A liner has to keep copper windings on a 220 V supply from touching the iron in a motor's stator slots. The stack is 100 mm long with a 2 mm plastic plate of the same slot shape at each end; measured from the motor's axis, each slot runs from 39.5 to 53 mm along the flanks of parallel teeth 13 mm wide and set 30° apart, has corners of 0.8 mm radius, and opens inward through a 3 mm mouth by which the wire is laid. After winding, a plastic wedge as long as the liner is slid in between the lips and the wire, and shuts the mouth. The winding runs near 130 °C, and 120,000 liners are used a year.

The slot has one section from end to end, so the liner is a PET channel drawn to that section and cut to length. At 120,000 a year this saves folding each piece.

It is 0.5 mm thick and follows both tooth flanks and the slot floor, with corners to match the iron. A lip 2.2 mm long turns in behind each tooth tip. The lips leave at least 3.6 mm between them, wider than the 3 mm mouth, so they stay out of the wire's way. This leaves about 0.3 mm of iron bare on each side of the mouth, which the liner can't guard; the wedge covers it.

At 106 mm long, the liner stands 3 mm out of the iron at each end. It passes through the plastic plate and 1 mm beyond, so no wire meets a bare edge of iron.

PET lasts to about 130 °C, so there is no margin in temperature. The first heat test must settle the grade.

CAD program (CadQuery, mm):

```python
"""Slot liner."""

import math
import cadquery as cq

TEETH = 12
TOOTH_W = 13
SHOE_BACK = 39.5
SLOT_FLOOR = 53
SLOT_R = 0.8
LINER_T, LINER_L, LINER_LIP = 0.5, 106, 2.2


def turn(point, degrees):
    c, s = math.cos(math.radians(degrees)), math.sin(math.radians(degrees))
    return (point[0] * c - point[1] * s, point[0] * s + point[1] * c)


SLOT_ANGLE = 180 / TEETH  # from a tooth to the middle of the next slot


def slot_side(inset=0.0):
    """Corners of one half of the slot that lies along +x: behind the shoe, at the tooth's root, in the middle of the floor."""
    flank, floor = TOOTH_W / 2 + inset, SLOT_FLOOR - inset
    return [turn((SHOE_BACK + inset, flank), -SLOT_ANGLE), turn((floor, flank), -SLOT_ANGLE), (floor / math.cos(math.radians(SLOT_ANGLE)), 0)]


def liner_path(inset):
    """Corners of a slot liner from lip to lip, on the line that lies inset from the iron."""
    shoe, root, middle = slot_side(inset)
    half = [turn((SHOE_BACK + inset, TOOTH_W / 2 + LINER_LIP), -SLOT_ANGLE), shoe, root]
    return half + [middle] + [(x, -y) for x, y in reversed(half)]


liner = cq.Workplane("XY").polyline(liner_path(0) + liner_path(LINER_T)[::-1]).close().extrude(LINER_L)
for inset in (0, LINER_T):
    bends = [liner.edges(cq.selectors.NearestToPointSelector((x, y, LINER_L / 2))).val() for x, y in liner_path(inset)[1:-1]]
    liner = liner.newObject(bends).fillet(SLOT_R - inset)

result = liner
```
